In the nose of a tracked cart, a 12 mm thick motor plate carries a gear pair and is screwed by its end to a cross tube, with two M6 screws only 26 mm apart. A third M6 screw needs a seat above the tube. Take the corner where the tube's top meets the side plate of the nose as datum: the screw lies 56 mm in from the side plate and 29 mm up, and its seat must be flush with the tube's front face. The tube is 20 mm deep. At peak the gears twist the motor plate with 115 N m about the screws' direction, which loads this seat sideways with about 1.7 kN. The gears run 18 to 46 mm from the side plate, and cables pass behind, so the part should also screen them. A cover sheet lies 46 mm above the tube; next to the side plate, a 15 mm wide tab under it comes down to 36.5 mm. 600 are needed a year.

The load is sideways, so a flat plate standing across the nose takes it in its own plane, without bending. I cut it by laser from 5 mm S355 and weld it along two edges, to the tube's top and to the side plate.

The third screw raises the screws' spread from 26 to 68 mm. The twist of 115 N m then loads the outer screws with 115 / 0.068 = 1.7 kN; with the lower two alone it would be 4.4 kN.

The plate is 72 mm wide. That puts 16 mm of width beyond the screw's centre and covers the gears' whole 18 to 46 mm band. Next to the side plate it is 36 mm high, so that the top edge just passes under the cover's tab. A straight top at that height would leave a slot of 46 - 36 = 10 mm under the cover sheet, right over the gears' band, and the motor's 7 mm cable could slip through. So the top steps up to 44 mm from 17 mm off the side plate inward, which leaves 2 mm. The hole is 7 mm for the M6 screw, which lets the motor plate find its place before it is tightened. There are no bends and no threads.

The model, in FreeCAD:

```python
"""Motor bracket."""

import FreeCAD as App
import Part
from FreeCAD import Vector

track_y = 190
square_40 = (40, 40, 2)
beam_in = track_y - square_40[0] / 2
plate_t = 5
inner_y = beam_in - plate_t
gear_bearing = (25, 47, 12)
motor_hole_d = 7
motor_plate_y = 103
motor_plate_screws = (-24, 2, 44)
nose_tube, nose_tube_z, motor_bracket = (20, 50, 2), -10, (72, 36)
bracket_step = (17, 44)  # clear of the cover's tab the top steps up: distance from the side plate, height

motor_screws_y = motor_plate_y + gear_bearing[2] / 2
nose_tube_top = nose_tube_z + nose_tube[1] / 2


def make_motor_bracket():  # keeps the gears' thrust from twisting the motor plate, and screens them, but for 2 mm under the cover sheet
    length, height = motor_bracket
    step_x, step_height = bracket_step
    outline = Part.makePolygon([
        Vector(-length, 0, 0),
        Vector(0, 0, 0),
        Vector(0, height, 0),
        Vector(-step_x, height, 0),
        Vector(-step_x, step_height, 0),
        Vector(-length, step_height, 0),
        Vector(-length, 0, 0),
    ])
    plate = Part.Face(outline).extrude(Vector(0, 0, plate_t))
    hole = Part.makeCylinder(
        motor_hole_d / 2,
        plate_t + 2,
        Vector(motor_screws_y - inner_y, motor_plate_screws[2] - nose_tube_top, -1),
    )
    return plate.cut(hole)


result = make_motor_bracket()
Part.show(result)
```
